In an artificial forearm, this tube joins the wrist coupling to the socket and shuts in the battery's carrier. 100 a year.

Distances run back from the coupling's flange face:
- Coupling: body 41.96 mm in diameter and 19 mm long, flange 48 mm. It has three radial M3 threads at 14 mm, 120 degrees apart, for countersunk screws.
- Battery carrier: flange 43.4 mm in diameter, from 39 to 41 mm. It must be held endways with little play.
- Forearm ring: male M45 × 1 thread from 41 to 47 mm, and a shoulder at 49 mm.
- A decorative film covers the outside from 7 to 34 mm and must lie flat.

The wrist slips at 1.5 N m, and that must never unscrew the joint. The fitter tightens it to 15 N m with a pin spanner. The outside should run flush with the 48 mm flange. Expect sweat and knocks.

Everything here is round and concentric, so the sleeve is turned from 6061-T6 and anodised against sweat. Bore, thread and outside come from one chucking.

The front bore is 42 mm and leaves a 3 mm wall under the 48 mm outside, enough to sink the M3 heads below the film. They lie 0.3 mm down in the middle, in countersinks 7.32 mm wide. At 0.15 mm, a flat head up to 6.72 mm wide would stand √(23.85² + 3.36²) − 24 = 0.09 mm proud at its sides, where the tube curves away, and lift the film; at 0.3 mm its rim is 24 − √(23.7² + 3.36²) = 0.06 mm under the surface. At 38.85 mm the bore steps out to 44 mm. That step traps the carrier's flange against the ring with 0.15 mm of play, so the carrier needs no screws. The M45 × 1 thread starts at 40.5 mm and runs to the end, where the sleeve seats on the ring's shoulder. The wall there is 1.5 mm.

The spanner's hole is 4 mm wide and 2 mm deep, at 36.5 mm, just clear of the film. At 15 N m its pin pushes with 15 / 0.024 = 625 N, or 78 MPa on the hole's side. The floor is milled flat: a drill's point would eat into the last 1 mm above the bore.

The part in FreeCAD (millimetres):

```python
"""Sleeve. Its axis is x, toward the hand; the coupling's flange face lies at x = -27, and distances back from it run toward -x."""

import FreeCAD as App
import Part
from FreeCAD import Vector

X = Vector(1, 0, 0)
Z = Vector(0, 0, 1)
WRIST_D = 48
RECEIVER_D = 42
RECEIVER_SCREW_X = -41
RECEIVER_ANGLES = (0, 120, 240)
SLEEVE_X = -27
SLEEVE_END = -76
SLEEVE_BORE = 44
RING_THREAD = 45
RING_X = -68
SPANNER_HOLE = (-63.5, 270, 4, 2)
CRADLE_PLAY = 0.15


def radial(angle):
    """The direction square to x, so many degrees from z toward y."""
    return App.Rotation(X, -angle).multVec(Z)


def turned(profile):
    """Revolves a profile of (x, diameter) about x."""
    points = [Vector(x, d / 2, 0) for x, d in profile]
    face = Part.Face(Part.makePolygon(points + points[:1]))
    return face.revolve(Vector(0, 0, 0), X, 360)


def hole(at, way, d, depth):
    """A round hole from a point."""
    return Part.makeCylinder(d / 2, depth, at, way)


def round_x(x, angle, radius):
    """The point on a round body along x."""
    return Vector(x, 0, 0) + radial(angle) * radius


SLEEVE_OUTSIDE = [(SLEEVE_X, WRIST_D - 1), (SLEEVE_X - 0.5, WRIST_D), (SLEEVE_END + 0.5, WRIST_D), (SLEEVE_END, WRIST_D - 1)]
CRADLE_FLANGE, SLEEVE_THREAD_END = (43.4, 2), RING_X + 0.5
SLEEVE_STEP = RING_X + CRADLE_FLANGE[1] + CRADLE_PLAY  # holds the battery cradle's flange against the ring
SLEEVE_INSIDE = [(SLEEVE_END, RING_THREAD + 0.6), (SLEEVE_END + 0.3, RING_THREAD), (SLEEVE_THREAD_END, RING_THREAD), (SLEEVE_THREAD_END, SLEEVE_BORE), (SLEEVE_STEP, SLEEVE_BORE), (SLEEVE_STEP, RECEIVER_D),
                 (SLEEVE_X - 0.5, RECEIVER_D), (SLEEVE_X, RECEIVER_D + 1)]
SINK = 0.3  # in the middle of a flat head; keeps its rim under the curved outside
SINK_D = 6.72 + 2 * SINK


def countersunk(x, angle):
    """A radial hole in the wrist's wall for an ISO 10642 M3 screw."""
    at, way = round_x(x, angle, WRIST_D / 2), radial(angle) * -1
    depth = (SINK_D - 3.4) / 2
    head = Part.makeCone(SINK_D / 2, 3.4 / 2, depth, at, way)
    return head.fuse(hole(at + way * depth, way, 3.4, 4 - depth))


sleeve = turned(SLEEVE_OUTSIDE + SLEEVE_INSIDE)
for angle in RECEIVER_ANGLES:
    sleeve = sleeve.cut(countersunk(RECEIVER_SCREW_X, angle))
sleeve = sleeve.cut(hole(round_x(*SPANNER_HOLE[:2], WRIST_D / 2), radial(SPANNER_HOLE[1]) * -1, *SPANNER_HOLE[2:]))

result = sleeve.removeSplitter()
Part.show(result)
```
